A gear motor draws a cart along by an XL toothed belt (5.08 mm pitch, 9.5 mm wide), and this pulley joins the two. Take the belt's middle plane as datum. The motor's 8 mm shaft comes from behind, ends 3 mm short of that plane, and has a 1 mm deep flat over its last 15 mm. Screw heads on the motor's mount stand 17.6 mm behind the plane. The belt's back, 0.776 mm outside its pitch line, must run 16.95 mm below the shaft's axis. Two loose discs, 36 mm across, 1.2 mm thick and with a 28.3 mm bore, go on either side of the belt, 11 mm apart, and must be held for good. Peak torque is 0.26 N m, reversing constantly, at up to 1,100 rpm. We build 300 a year.

The belt's height fixes the tooth count: 16.95 − 0.78 = 16.17 mm pitch radius, and 2π × 16.17 / 5.08 = 20 teeth. Toothed 6061 bar with 20 XL grooves is stocked, so the pulley is turned from it and no teeth need cutting.

The toothed face is 11 mm wide. Beside it, 28 mm seats take the discs, and a lip swaged out to 29 mm holds each one.

The 22 mm hub points toward the motor and ends 16 mm behind the belt's middle, 1.6 mm short of the screw heads. The shaft therefore sits 13 mm deep in the 8 mm bore. Two M4 set screws, 90 degrees apart and 12 mm behind the middle, have 7 mm of thread each. One presses on the flat, so reversing torque, about 65 N at the shaft's surface, does not rely on friction alone.

CAD program (FreeCAD, mm):

```python
"""Drive pulley."""

import math
import FreeCAD as App
import Part
from FreeCAD import Vector

LEAD_IN = 0.3
BELT_PITCH = 5.08
BELT_LAND = 0.254
TEETH, FLANK_ANGLE, BACKLASH = 20, 25, 0.5  # XL pulley stock with involute grooves, ISO 5294
MODULE = BELT_PITCH / math.pi
PITCH_R = TEETH * MODULE / 2
TIP_R, ROOT_R = PITCH_R - BELT_LAND, PITCH_R - 1.25 * MODULE
FACE_W = 11
FLANGE_T = 1.2
FLANGE_SEAT = 28
SWAGE_D, SWAGE_T, SWAGE_STOCK, SWAGE_PUNCH_D = 29, 0.4, 0.8, 27
PULLEY_HALF = FACE_W / 2 + FLANGE_T + SWAGE_STOCK
DRIVE_HUB_D, DRIVE_HUB_END, DRIVE_SCREW_AT = 22, 16, 12
MOTOR_SHAFT_D = 8


def polar(radius, degrees):
    return Vector(radius * math.cos(math.radians(degrees)), radius * math.sin(math.radians(degrees)), 0)


def pulley_grooves():
    """The involute grooves of an XL pulley; a tooth lies on the x axis."""
    base = PITCH_R * math.cos(math.radians(FLANK_ANGLE))

    def flank(radius, side):
        unrolled = [math.tan(a) - a for a in (math.acos(min(base / radius, 1)), math.radians(FLANK_ANGLE))]
        return polar(radius, side * math.degrees((BELT_PITCH / 2 + BACKLASH) / (2 * PITCH_R) + unrolled[0] - unrolled[1]))

    edges = []
    for side in (-1, 1):
        edges.append(Part.LineSegment(flank(ROOT_R, side), flank(base, side)).toShape())
        edges.append(Part.Arc(flank(base, side), flank((base + PITCH_R) / 2, side), flank(PITCH_R, side)).toShape())
    edges.append(Part.Arc(flank(ROOT_R, -1), Vector(ROOT_R, 0, 0), flank(ROOT_R, 1)).toShape())
    edges.append(Part.LineSegment(flank(PITCH_R, -1), flank(PITCH_R, 1)).toShape())

    groove = Part.Face(Part.Wire(Part.sortEdges(edges)[0])).extrude(Vector(0, 0, FACE_W))
    groove.translate(Vector(0, 0, -FACE_W / 2))
    return [groove.rotated(Vector(), Vector(0, 0, 1), (i + 0.5) * 360 / TEETH) for i in range(TEETH)]


def pulley_body(hub_d, hub_end):
    """Teeth about z = 0, a flange seat on each side with its swaged lip, and the hub."""
    hub = Part.makeCylinder(hub_d / 2, hub_end)
    hub = hub.makeChamfer(LEAD_IN, [e for e in hub.Edges if e.CenterOfMass.z > hub_end - 0.01])

    # the cylinder's seam is turned into a groove, so that every tooth tip stays one face
    teeth = Part.makeCylinder(TIP_R, FACE_W, Vector(0, 0, -FACE_W / 2))
    teeth = teeth.rotated(Vector(), Vector(0, 0, 1), 180 / TEETH).cut(pulley_grooves())

    seat_half = PULLEY_HALF - SWAGE_STOCK
    seat = Part.makeCylinder(FLANGE_SEAT / 2, 2 * seat_half, Vector(0, 0, -seat_half))
    core = Part.makeCylinder(SWAGE_PUNCH_D / 2, 2 * PULLEY_HALF, Vector(0, 0, -PULLEY_HALF))
    lips = [
        Part.makeCylinder(SWAGE_D / 2, SWAGE_T, Vector(0, 0, z))
        for z in (seat_half, -seat_half - SWAGE_T)
    ]
    return core.multiFuse([seat, teeth, hub] + lips).removeSplitter()


pulley = pulley_body(DRIVE_HUB_D, DRIVE_HUB_END)

bore = Part.makeCylinder(MOTOR_SHAFT_D / 2, DRIVE_HUB_END + PULLEY_HALF + 2, Vector(0, 0, -PULLEY_HALF - 1))
pulley = pulley.cut(bore)
pulley = pulley.cut(Part.makeCone(
    MOTOR_SHAFT_D / 2, MOTOR_SHAFT_D / 2 + LEAD_IN, LEAD_IN, Vector(0, 0, DRIVE_HUB_END - LEAD_IN)
))

for way in (Vector(1, 0, 0), Vector(0, 1, 0)):
    pulley = pulley.cut(Part.makeCylinder(4 / 2, DRIVE_HUB_D, Vector(0, 0, DRIVE_SCREW_AT), way))

result = pulley
Part.show(result)
```
